- Purpose: guide the front end of a valve's shaft, so that the seal it carries turns true.
- Shaft: stainless steel, 13.96 mm in diameter, swinging 60° to and fro in under 0.3 s.
- Seat: a 19.0 mm bore in an aluminium ring, open to the rear with a short lead-in. Measured from the ring's rear face, a lip seal begins at 4.2 mm. The pod body's face, bored 17 mm, is at 0 mm.
- Sideways load: a stop pin ends each swing 10 mm from the axis. With the motor stalled, 1.77 N m / 10 mm = 177 N, of which 22.5 / 27.8, the levers from the rear guide, or 143 N arrives here.
- No oil or grease, which could creep to the seal. Traces of water, methanol or acetonitrile may get past the lip seal.
- 3,000 a year are needed.

A plain plastic sleeve is enough for short, slow swings. Acetal runs dry on steel and tolerates traces of the solvents. At a stall the load spreads over 13.96 × 3.7 mm: 143 / 52 = 2.8 MPa, which is low for this material.

The fit needs care, because the sleeve is pressed in. It is 19.08 mm outside, 0.08 mm over the seat, and the press closes its bore by about 0.09 mm. The bore is therefore turned to 14.15 mm and ends at 14.06 mm, with 0.10 mm of play on the shaft. Turned to 14.06 mm from the start, it would close almost on to the shaft.

The length of 4 mm fills the 4.2 mm between pod body and lip seal, with 0.1 mm free at each end, so it also keeps the seal from backing out. The front edges have 0.3 mm chamfers, the outer one to start the press.

Outside and bore are turned from rod in one chucking, which keeps them concentric. The wall of nearly 2.5 mm is firm enough for that.

The model, in FreeCAD:

```python
"""Bearing ring, built along z from its rear face to the front; z = 0 lies 0.1 mm in front of the aluminium ring's rear face."""

import FreeCAD as App
import Part
from FreeCAD import Vector

GUIDE_D, GUIDE_BORE, GUIDE_L = 19.08, 14.15, 4  # drawn free: pressed in, the bore closes to 14.06


def sleeve(outer, bore, length):
    return Part.makeCylinder(outer / 2, length).cut(Part.makeCylinder(bore / 2, length))


ring = sleeve(GUIDE_D, GUIDE_BORE, GUIDE_L)
top_edges = [e for e in ring.Edges if abs(e.CenterOfMass.z - GUIDE_L) < 1e-6]
ring = ring.makeChamfer(0.3, top_edges)

result = ring
Part.show(result)
```
